On the roof of a robot head, this part holds the motor that drives a vertical ball screw by belt, and must also keep the screw's upper bearings from being pushed out of the roof by up to 390 N. From the screw's axis and the roof's top face, the 16 mm bearings end flush with that face and a 10.5 mm collar, turning with the screw, stands on their inner rings; the roof has M4 threads at x = ±17, y = -11 and 19, and ends at y = 42. The motor, a 0.7 kg NEMA 17 (31 mm hole square, 22 mm pilot), hangs with its face level with the roof at y = 66, give or take 1 mm for tensioning; the belt runs 21 mm up and pulls with 146 N at most, a cover stands at y = 90, and 300 are needed a year.

Both jobs lie in one plane, since the bearings end at the roof's face and the motor's face is level with it. One flat plate does them, laser-cut from 3 mm DC01 and zinc-plated.

Over the screw I cut a 13 mm hole. It clears the turning collar and still covers the bearing's outer ring all round, so the 390 N goes into four M4 screws, about 125 N at most on each.

The motor's pilot and its four screw holes are slots with 2 mm of movement, which sets the belt without a tensioner. The plate is 46 mm wide and ends at y = 87, just inside the cover.

The belt pulls about 19.5 mm above the plate's middle, so it bends the overhang with 146 x 19.5 = 2,850 N mm. Between the rear pair of roof screws 37 mm of width is left, and the stress is about 51 MPa. Steel takes that at 3 mm.

The part in build123d (millimetres):

```python
"""Z motor plate."""

import math
from functools import cache
from build123d import *

UP = (0, 0, 1)
RIGHT = (1, 0, 0)
AFT = (0, 1, 0)
CUT = Mode.SUBTRACT


def on(x, y, z, out=UP):
    """A place on a face, its z pointing out of the material: for a hole, and for the screw in it."""
    return Location(Plane((x, y, z), x_dir=AFT if abs(out[0]) == 1 else RIGHT, z_dir=out))


def grid(w, l):
    return [(i * w / 2, j * l / 2) for i in (-1, 1) for j in (-1, 1)]


def pair(span, middle=0):
    return middle - span / 2, middle + span / 2


def within(frame, places):
    return [frame * p for p in places]


CLEAR = {3: 3.4, 4: 4.5, 5: 5.5, 6: 6.6}
NEMA17 = 31
ROOF_Z = 690
ROOF_T = 12
ROOF_TOP = ROOF_Z + ROOF_T
SCREW_X = 24
SCREW_Y = -58
Z_MOTOR_Y = 8
Z_PLATE_T = 3
Z_PLATE_SCREWS = [on(SCREW_X + x, SCREW_Y + 4 + y, ROOF_TOP + Z_PLATE_T) for x, y in grid(34, 30)]


def outline(*corners):
    """A face through corners (x, y) or (x, y, radius)."""
    points, path = [Vector(c[0], c[1]) for c in corners], []
    for k, corner in enumerate(corners):
        p = points[k]
        a, b = (points[k - 1] - p).normalized(), (points[(k + 1) % len(points)] - p).normalized()
        half, r = math.acos(max(-1, a.dot(b))) / 2, sum(corner[2:])
        path.append([p + a * (r / math.tan(half)), p + (a + b).normalized() * (r / math.sin(half) - r), p + b * (r / math.tan(half))] if r else [p])
    edges = []
    for this, following in zip(path, path[1:] + path[:1]):
        if len(this) == 3:
            edges.append(Edge.make_three_point_arc(*this))
        if (following[0] - this[-1]).length > 1e-6:
            edges.append(Edge.make_line(this[-1], following[0]))
    face = Face(Wire(edges))
    return face if face.normal_at().Z > 0 else -face


def span(x0, x1, y0, y1, r=0):
    return outline((x0, y0, r), (x1, y0, r), (x1, y1, r), (x0, y1, r))


def holes(places, d, depth):
    with Locations(*places):
        Cylinder(d / 2, depth, align=(Align.CENTER, Align.CENTER, Align.MAX), mode=CUT)


def pierce(points, d):
    """Round holes in a sketch."""
    with Locations(*points):
        Circle(d / 2, mode=CUT)


@cache
def make_z_motor_plate():  # also keeps the screw's bearings in
    with BuildPart() as part:
        with BuildSketch():
            add(span(*pair(46), -18, Z_MOTOR_Y - SCREW_Y + 21, 3))
            pierce([(0, 0)], 13)
            with Locations((0, Z_MOTOR_Y - SCREW_Y)):  # NEMA 17 face, slotted to tension the belt
                SlotCenterToCenter(2, 22.3, rotation=90, mode=CUT)
                with Locations(*grid(NEMA17, NEMA17)):
                    SlotCenterToCenter(2, CLEAR[3], rotation=90, mode=CUT)
        extrude(amount=Z_PLATE_T)
        holes(within(Pos(-SCREW_X, -SCREW_Y, -ROOF_TOP), Z_PLATE_SCREWS), CLEAR[4], Z_PLATE_T)
    return part.part


result = make_z_motor_plate()
```
